Air at up to 1.0 MPa, and 1.5 MPa at proof, must be kept from passing a 19.9 mm piston in a 20 mm bore, from either side in turn. The seal sits in a one-piece groove with a 14.4 mm floor and 2.0 mm width, so it has to stretch over the piston, and it slides 15 mm at up to 500 mm/s on grease applied once for life. At the lowest supply pressure the return stroke has only 23.6 N to overcome all friction; 50,000 seals a year are needed.

Low friction in a narrow, deep groove decides the shape. An O-ring that fills the 2.8 mm depth would be about 3 mm thick, too wide for the 2 mm groove. So the section is a tall web, 1 mm wide, with a round crown that touches the bore on a narrow line. It is symmetrical and seals both ways.

The crown is 20.3 mm across when free and the bore 14.2 mm. The height of 3.05 mm is squeezed to 2.8 mm, or 8%, enough to seal without much drag; the friction needs testing.

A foot 1.7 mm wide keeps the thin web upright. Twelve ribs, 0.8 mm thick and as wide as the foot, brace it against tipping, and the pockets between them store grease. NBR suits mineral grease and takes the 40% stretch over the piston. The ring is pressed in a mould that parts at a flank, clear of the crown.

CAD program (CadQuery, mm):

```python
"""Piston seal. Drawn free, about its middle plane. The pockets between the ribs hold grease."""

import cadquery as cq

BORE = 20
PISTON_GROOVE_D = 14.4
SEAL_BORE, CROWN_D, CROWN_W = PISTON_GROOVE_D - 0.2, BORE + 0.3, 1  # piston seal, squeezed 8% so that the rod starts at 0.05 MPa
FOOT_W, FOOT_H, SEAL_RIBS, SEAL_RIB_W, SEAL_RIB_D = 1.7, 0.9, 12, 0.8, 19.2

web = (
    cq.Workplane("XZ")
    .moveTo(SEAL_BORE / 2, -FOOT_W / 2)
    .lineTo(SEAL_BORE / 2 + FOOT_H, -FOOT_W / 2)
    .lineTo(SEAL_BORE / 2 + FOOT_H, -CROWN_W / 2)
    .lineTo((CROWN_D - CROWN_W) / 2, -CROWN_W / 2)
    .threePointArc((CROWN_D / 2, 0), ((CROWN_D - CROWN_W) / 2, CROWN_W / 2))
    .lineTo(SEAL_BORE / 2 + FOOT_H, CROWN_W / 2)
    .lineTo(SEAL_BORE / 2 + FOOT_H, FOOT_W / 2)
    .lineTo(SEAL_BORE / 2, FOOT_W / 2)
    .close()
)
ribs = (
    cq.Workplane("XY")
    .polarArray((SEAL_BORE + FOOT_H) / 2, 0, 360, SEAL_RIBS)
    .box((SEAL_RIB_D - SEAL_BORE - FOOT_H) / 2, SEAL_RIB_W, FOOT_W, centered=(False, True, True))
)
seal = web.revolve(360, (0, 0), (0, 1)).union(ribs)

result = seal
```
